- Job: backs up the 2 mm stainless deck of a bench capping machine where a conveyor foot and two columns stand on it.
- Datum: centre of the foot, on the deck's underside; x along the conveyor, y across.
- Foot, on top of the deck: four M6 screws come down at (±49, ±73) and reach 8 mm below the deck's underside. Nobody can hold nuts there.
- Conveyor: two M6 screws pass up through deck and foot at (0, ±41).
- Columns: 80 × 40 mm feet centred at (−30, ±180), each with M8 threads 20 mm either side of its centre in x.
- Load: a 25 kg head overhangs the columns by 110 mm, 27 N m in all.
- Room: flat deck from y = −203 to +211; cabinet wall at x = +88.
- Indoors, wiped damp. 200 a year.

One plate under both columns and the foot ties all three together, so the thin deck is only clamped between them.

The columns reach x = −70 and y = ±200. A plate of 140 × 402 mm just covers them and stays inside the deck's front bend, 2 mm clear of where the flat ends.

The overhang gives 27 N m / 2 columns / 40 mm, about 340 N at a column screw, which is little for M8. The plate is 6 mm thick because the foot's M6 screws need a thread here: 6 mm is one full diameter, and no nuts are needed. The conveyor and column screws come from below, so their holes are plain, 6.6 and 9 mm.

Stainless 304 matches the deck and can be TIG welded to it. The outline and holes are laser-cut and four holes are tapped; nothing needs milling.

CAD program (CadQuery, mm):

```python
"""Stiffener."""

import cadquery as cq

BOTH = (-1, 1)
CLEAR = {3: 3.4, 4: 4.5, 5: 5.5, 6: 6.6, 8: 9}
STIFFENER = (140, 402, 6)
FLANGE_HOLE_Y = 41
SUPPORT_X = 210
PROFILE = 40
PORTAL_X = 180
COLUMN_Y = 180

SUPPORT_HOLES = [(a * 49, b * 73) for a in BOTH for b in BOTH]
CONVEYOR_HOLES = [(0, s * FLANGE_HOLE_Y) for s in BOTH]
COLUMN_HOLES = [(a * PROFILE / 2, b * COLUMN_Y) for b in BOTH for a in BOTH]

result = (
    cq.Workplane("XY")
    .rect(STIFFENER[0], STIFFENER[1])
    .extrude(-STIFFENER[2])
    .pushPoints(CONVEYOR_HOLES)
    .hole(CLEAR[6])
    .pushPoints(SUPPORT_HOLES)
    .hole(6)
    .pushPoints([(PORTAL_X - SUPPORT_X + x, y) for x, y in COLUMN_HOLES])
    .hole(CLEAR[8])
)
```
